A microswitch cuts the lamps' power in a bench spectrophotometer when a panel is lifted, and this bracket hangs it under the deck. In mm from a point in the plane where two deck bosses end, 8 to the left and right of it, the switch's flat rear face stands upright 13 in front of the bosses' line; its body is 27.8 wide, 15.9 high and 10.3 thick, centred 10.4 below the plane, with holes for M3 screws 11.1 to the right at a depth of 5.25 and 11.1 to the left at 15.55. The panel's peg comes down on the switch's lever 12.5 left of centre, and a tool pushed through the peg's hole may press there with 20 N; indoors, 10 to 40 °C, 3,000 a year.

The two mating faces stand at right angles, one against the bosses and one behind the switch. Extruded aluminium angle of 20 x 20 x 3 mm has both already. I saw off 30 mm and drill it in a jig, without a bend whose angle would vary.

The foot has two 3.4 mm holes, 16 mm apart, for the deck's bosses. The upright leg has two M3 threads at the switch's holes. Its 3 mm hold six turns, so no loose nuts are needed under the deck. The lower thread still has about 3 mm of metal to the leg's end.

The switch sits on the outside of the angle and the foot points away from it. The foot's screws therefore stay open to a screwdriver from below.

The 20 N press off centre, so the left screw carries 20 x 20.5 / 16 = 26 N on an 18 mm lever. Beside its hole that gives 26 x 18 / (11.6 x 3² / 6) = 27 MPa, which is little for the angle's 6063-T6, as that yields at about 170 MPa.

CAD program (CadQuery, mm):

```python
"""Interlock bracket, drawn upside down.

z = 0 is the plane where the deck's bosses end, and +z points down in use, +x to the rear and +y to the right.
The origin lies 10 in front of the point midway between the bosses.
PEGS, PEG_END, INTERLOCK_AT and INTERLOCK_SEAT are places in the whole instrument, with z up.
"""

import cadquery as cq

PEGS = [(30, 170), (130, 170)]
PEG_END = 197
INTERLOCK_AT, INTERLOCK_SEAT = (PEGS[0][0] + 12.5, PEGS[0][1], PEG_END - 9.4), 198  # the first peg presses its lever
V3_HOLES = [(-11.1, 5.15), (11.1, -5.15)]
ANGLE_FOOT, ANGLE_T = 20, 3
FOOT_HOLES = [(10, -8), (10, 8)]
CLEAR = 3.4

y0, y1, high = -15, 15, ANGLE_FOOT
holes = [(-x, INTERLOCK_SEAT - INTERLOCK_AT[2] - y) for x, y in V3_HOLES]

angle = (
    cq.Workplane("XZ", origin=(0, y1, 0))
    .polyline([
        (-ANGLE_T, 0),
        (ANGLE_FOOT - ANGLE_T, 0),
        (ANGLE_FOOT - ANGLE_T, ANGLE_T),
        (0, ANGLE_T),
        (0, high),
        (-ANGLE_T, high),
    ])
    .close()
    .extrude(y1 - y0)
)
foot_holes = cq.Workplane("XY").pushPoints(FOOT_HOLES).circle(CLEAR / 2).extrude(ANGLE_T)
upright_holes = cq.Workplane("YZ").pushPoints(holes).circle(3 / 2).extrude(-ANGLE_T)

result = angle.cut(foot_holes).cut(upright_holes)
```
